Two equal counterweights in the tail of a toy excavator keep it from tipping over when its loaded arm reaches across the tracks, and each must weigh at least 35 g. They stand upright, face to face, in one pocket measured from the deck's floor and the pocket's front face: 56.2 mm across the machine, 6.2 mm from front to back for both, and 30.15 mm high to the ribs of the shell above. They only have to stay put and not rust in damp sand, and 400,000 are needed a year.

Weight in a small pocket calls for a dense, cheap material. A steel plate of 56 x 30 x 3 mm weighs 5.03 cm³ × 7.85 = 39.5 g; the same plate in ABS would weigh about 5 g.

Half the pocket's depth gives each plate 3 mm, a common strip thickness that blanks in one stroke. Two plates leave 0.2 mm of play from front to back, 0.2 mm across and 0.15 mm in height, so they drop in by hand and hardly rattle.

The plate has no holes, since the pocket and the ribs above hold it. The corners have a 2 mm radius, which eases them into the pocket and spares the punch. Tumbling takes off the burr, and zinc plating protects the cut edges too.

The model, in CadQuery:

```python
"""Ballast. One of the steel plates in the tail.

It is drawn lying flat, its outline centred on the origin. In the machine X runs across, Y points up
and Z runs from the plate's front face toward the rear; the deck's floor is at Y = -15.
"""

import cadquery as cq

BALLAST = (56, 30, 3)

width, height, thick = BALLAST
plate = (
    cq.Workplane("XY")
    .box(width, height, thick, centered=(True, True, False))
    .edges("|Z")
    .fillet(2)
)

result = plate
```
